- Fixed middle of a transfer cart's lid. The rest of the lid slides away to the right; this part stays, closing the top round moving lift parts.
- Datum: x forward, y left from the body's middle; z from the floor.
- Passing through it: tubes of 52 mm at x = ±400, y = ±200, and columns of 30 mm at x = ±270, y = ±200. They move up and down, and may sit 1 mm off.
- Felt rings, 72 mm outside, are glued beneath it round the tubes.
- Four posts with M5 threads carry it at x = ±170, y = ±165, tops at z = 497.
- The sliding lid is 1.5 mm sheet with its underside at z = 498.5. Its opening runs from x = -455 to 455, and from y = -240 to the left. At the left rim, from y = 495.5 outward, it widens to x = ±482.
- The lid's left rim has its outer face at y = 500, its lower edge at z = 440, and M5 nuts at x = ±500, z = 455 and 483. A row of upright slots, 20 x 6 mm, runs along it at z = 470; those at x = ±325 fall in this part.
- Quantity: 30 a year.

This part has to fill the lid's opening, and also hold the lid shut. I fold it from one 1.5 mm DC01 sheet, laser-cut with all its holes.

It is 960 mm wide and starts at y = -265, so it reaches 25 mm under the lid on three sides. Its top is level with the lid's underside, which lets the lid slide over it. Lips of 15 mm turned down on those three sides stiffen the edges of the thin sheet, which overhangs its posts by 310 mm at front and rear.

The fourth side folds down to z = 440 and completes the left rim. It stands one sheet thickness further out than the lid's rim, and an ear at each end reaches 33 mm over it. The four M5 screws through these ears are the lid's only screws.

The tube holes are 58 mm and the column holes 36 mm. That leaves 3 mm all round for float, and the felt closes the gap at the tubes.

CAD program (build123d, mm):

```python
"""Centre panel. Three lips stiffen it; its fourth flange is the middle of the left rim, with an ear over the lid at each end.

x and y are the brief's; z = 0 is the panel's top, 498.5 above the floor."""

from build123d import *

SIDES = (-1, 1)
QUARTERS = [(sx, sy) for sx in SIDES for sy in SIDES]


def four(x, y):
    return [(sx * x, sy * y) for sx, sy in QUARTERS]


CLEAR = {3: 3.4, 4: 4.5, 5: 5.5, 6: 6.6, 8: 9, 10: 11, 12: 13.5}
BODY_W = 1000
SKIN = 1.5
SIDE_Y = BODY_W / 2
RIM_Z = 440
COVER_Z = 500
CENTRE_X = 480
CENTRE_Y = -265
CENTRE_LIP = 15
CENTRE_EAR = 35
RIM_SCREWS = [(s * (CENTRE_X + 20), z) for s in SIDES for z in (455, 483)]
RIM_SLOT_X, RIM_SLOT_Z, RIM_SLOT = (-550, -325, 325, 550), 470, (20, 6)
COVER_POSTS = four(170, 165)
SCREW_X, SCREW_Y, COLUMN_X = 400, 200, 270
TUBE_D = 52
COLUMN_D = 30
DOWN = (Align.CENTER, Align.CENTER, Align.MAX)


def shifted(points, origins):
    return [(x + ox, y + oy) for ox, oy in origins for x, y in points]


def drilled(plane, points, diameter, depth):
    """Holes that go from a plane into the open part, against the plane's normal."""
    with Locations(plane), Locations(*points):
        Cylinder(diameter / 2, depth, align=DOWN, mode=Mode.SUBTRACT)


def folded(plane, points, thickness, radius):
    """The section of a strip that is bent along a middle line, with that inside radius."""
    with BuildSketch(plane) as section:
        with BuildLine():
            FilletPolyline(*points, radius=radius + thickness / 2)
        trace(line_width=thickness)
    return section.sketch


LEFT = Plane((0, SIDE_Y, 0), x_dir=(-1, 0, 0), z_dir=(0, 1, 0))
FROM_Y = (Align.CENTER, Align.MIN)


def rim_slots(side, places, z):
    with BuildSketch(side) as slots, Locations(*[(x, RIM_SLOT_Z - z) for x in places]):
        SlotOverall(*RIM_SLOT, rotation=90)
    return slots.sketch


CENTRE_Z = COVER_Z - SKIN
PEDESTALS = four(COLUMN_X, SCREW_Y)

x, y, mid, rim, face = CENTRE_X - SKIN / 2, SIDE_Y + SKIN / 2, -SKIN / 2, RIM_Z - CENTRE_Z, LEFT.offset(SKIN)
with BuildPart() as panel:
    across = [(CENTRE_Y - mid, -CENTRE_LIP), (CENTRE_Y - mid, mid), (y, mid), (y, rim)]
    extrude(folded(Plane.YZ, across, SKIN, SKIN), CENTRE_X - 3 * SKIN, both=True)
    along = [(-x, -CENTRE_LIP), (-x, mid), (x, mid), (x, -CENTRE_LIP)]
    extrude(folded(Plane.XZ.offset(-CENTRE_Y - 3 * SKIN), along, SKIN, SKIN), SIDE_Y - CENTRE_Y - 6 * SKIN, dir=(0, 1, 0))
    with BuildSketch(face), Locations((0, rim)):
        Rectangle(2 * (CENTRE_X + CENTRE_EAR), -rim - 3 * SKIN, align=FROM_Y)
    extrude(amount=-SKIN)
    extrude(rim_slots(face, RIM_SLOT_X[1:3], CENTRE_Z), -SKIN, mode=Mode.SUBTRACT)
    drilled(face, shifted(RIM_SCREWS, [(0, -CENTRE_Z)]), CLEAR[5], SKIN)
    drilled(Plane.XY, four(SCREW_X, SCREW_Y), TUBE_D + 6, SKIN)
    drilled(Plane.XY, PEDESTALS, COLUMN_D + 6, SKIN)
    drilled(Plane.XY, COVER_POSTS, CLEAR[5], SKIN)

result = panel.part
```
